Behind the display of a portable instrument, something must press it evenly against a foam gasket and hold it there in a 0.75 m drop, when the 330 g display pushes back with about 500 N. Measured from the display's centre, the display is 183 x 141 mm with a flat back. Six bosses end level with that back, at x = ±97.5 and y = -50, 0 and 50, and take 2.9 mm tapping screws. The display's ribbon cable comes out of its back at (-17, -52) and needs an opening about 30 mm wide. A battery pouch lies 5.2 mm behind the display's back, and screw heads 2.4 mm high have to fit in that space too. The yearly need is 3,000.

With bosses and display back in one plane, a flat plate does the whole job: 206 x 140 mm of 5052-H32 aluminium, laser cut, with no bends.

The thickness is 1.2 mm. In the drop each row of three screws holds 250 N, 6 mm outside the display's edge. If the stiff display bears at its edges, 140 mm of plate sees 250 x 6 / 33.6 = 45 MPa, about a quarter of the yield. Plate and screw heads together take 3.6 mm, so 1.6 mm stays free before the battery pouch.

The holes are 3.4 mm for 2.9 mm screws, which takes up the tolerance of the moulded bosses. The cable passes through a 34 x 8 mm slot with 3 mm corners, wide enough that the ribbon does not rub on its ends.

The model, in CadQuery:

```python
"""Chassis. The origin is the instrument's middle, so the display's centre is at x = -25; z points away from the screen, and the display's back is at z = 12.8."""

import cadquery as cq

SIDES = (1, -1)
CLEAR = 3.4
DISPLAY_X = -25
CHASSIS, CHASSIS_Z, SHEET = (206, 140), 12.8, 1.2
CHASSIS_SCREWS = [(DISPLAY_X + 97.5 * s, y) for s in SIDES for y in (-50, 0, 50)]
FLEX_SLOT, FLEX_SLOT_SIZE = (-42, -52), (34, 8)


def level(z):
    return cq.Workplane("XY", origin=(0, 0, z))


chassis = (
    level(CHASSIS_Z)
    .center(DISPLAY_X, 0)
    .rect(*CHASSIS)
    .extrude(SHEET)
    .edges("|Z")
    .fillet(3)
)
screws = level(CHASSIS_Z).pushPoints(CHASSIS_SCREWS).circle(CLEAR / 2).extrude(SHEET)
flex_slot = (
    level(CHASSIS_Z)
    .center(*FLEX_SLOT)
    .rect(*FLEX_SLOT_SIZE)
    .extrude(SHEET)
    .edges("|Z")
    .fillet(3)
)

result = chassis.cut(screws).cut(flex_slot)
```
